This is the visible face of a wide drawer in a hall table, and the place where the hand pulls, with nothing sticking out to catch coats. It fills the opening between two legs 891 mm apart, flush with them. Heights are measured down from the rail above the opening. The drawer's steel front wall, 861 mm wide, runs from 11 to 79 mm and carries the face; its side plates end at 97 mm. The table's end panels finish at 118 mm, and the face should line up with them. One hand, about 100 mm wide, can pull with 150 N. The welded frame may be slightly out of square. Yearly need: 500.

The pull can come from the face itself if its lower edge hangs free. Ending at 118 mm, it stands 21 mm below the side plates, enough for fingertips to hook behind.

That lip sets the thickness. With the lowest spot welds about 47 mm above the edge, a 150 N pull spread over 100 mm of width gives 150 × 47 / (100 × 2² / 6) = 106 MPa in 2 mm sheet. In 1.2 mm it would be 294 MPa, and DC01 would stay bent.

The face is a flat laser-cut plate of 887 x 115 mm, with gaps of 2 mm at each leg and 3 mm under the rail for an imperfect frame. The corners have a 1 mm radius. It is spot welded to the drawer's front wall with a flat electrode on the show side, then dressed and powder coated, so no fastener shows.

The model, in CadQuery:

```python
"""Drawer front. Its lower edge is the finger lip.
The origin is at the plate's centre, 60.5 mm below the rail; y points up and the show face is at z = 2."""

import cadquery as cq

LENGTH = 915
BAR = 12
FRONT_H = 115
FRONT_T = 2
FRONT_GAP = 2
CORNER_R = 1
INNER_L = LENGTH - 2 * BAR
FRONT_L = INNER_L - 2 * FRONT_GAP

result = (
    cq.Workplane("XY")
    .rect(FRONT_L, FRONT_H)
    .extrude(FRONT_T)
    .edges("|Z")
    .fillet(CORNER_R)
)
```
